If the controller fails, this part stops a welding robot's turntable at either end of its ±170° swing. It stands on a machined seat in the iron base, with two M10 threads 44 mm apart, 126 mm from the turning axis. Heights run from that seat. A wedge under the turntable comes round at this radius; it is 15 mm wide there and its lower edge is at 26 mm. A 20 x 20 mm polyurethane pad, 7 mm thick, is bonded to each flank where the wedge strikes. There is room from 115 to 141 mm radius, and up to 60 mm high. The drive can push with 1,080 N m. In a harder crash this part must give way before the castings do, and be replaceable. One is needed per robot, 800 a year.

The drive's push is 1,080 / 0.126 m = 8.6 kN, from either side. The answer is an upright fin on a foot, like a T turned over, cut by laser from 20 mm quenched and tempered 42CrMo4 plate. The two screw holes are then drilled through the foot.

At 10° short of the half turn the wedge's middle is 22 mm from the fin's. Less 7.5 mm of wedge and 7 mm of pad, that leaves about 7 mm for half the fin, so it is 12 mm thick. It rises to 46 mm to back the whole pad.

The force acts about 21 mm above the 14 mm foot. The root's modulus is 20 × 12² / 6 = 480 mm³, so the stress is about 380 MPa. This steel yields near 750 MPa: the fin holds the drive, starts to bend at about twice its force, and folds at about three times, as a section that yields right through carries half as much again. A 3 mm radius eases the root. The two M10 screws, at 45 kN each, hold 13.5 kN by friction; in a harder crash the foot slips 0.5 mm and bears on them.

CAD program (CadQuery, mm):

```python
"""J1 stop, drawn lying flat as it is cut: y is the height over the seat, z runs through the plate toward the turning axis. The y and z in J1_STOP are the seat's place in the robot."""

import cadquery as cq

CLEAR = {3: 3.4, 4: 4.5, 5: 5.5, 6: 6.6, 8: 9, 10: 11}
J1_STOP = dict(y=126, z=96, t=20, foot=(60, 14), fin=12, high=46, root=3, screw=10, pitch=44, pad=7)  # a padded fin that bends in a crash and is replaced

J1_STOP_SCREWS = [(0, way * J1_STOP["pitch"] / 2) for way in (1, -1)]


def make_j1_stop():
    (long, foot), fin, t = J1_STOP["foot"], J1_STOP["fin"] / 2, J1_STOP["t"]
    stop = (
        cq.Workplane("XY")
        .box(long, foot, t, centered=(True, False, False))
        .union(cq.Workplane("XY").box(2 * fin, J1_STOP["high"], t, centered=(True, False, False)))
    )
    stop = stop.edges("|Z and (<X or >X or >Y)").fillet(1)
    roots = cq.selectors.BoxSelector((-fin - 1, foot - 1, 0), (fin + 1, foot + 1, t))
    stop = stop.edges("|Z").edges(roots).fillet(J1_STOP["root"])
    seat = cq.Workplane("ZX", origin=(0, foot, t / 2))
    return stop.copyWorkplane(seat).pushPoints(J1_STOP_SCREWS).hole(CLEAR[J1_STOP["screw"]])


result = make_j1_stop()
```
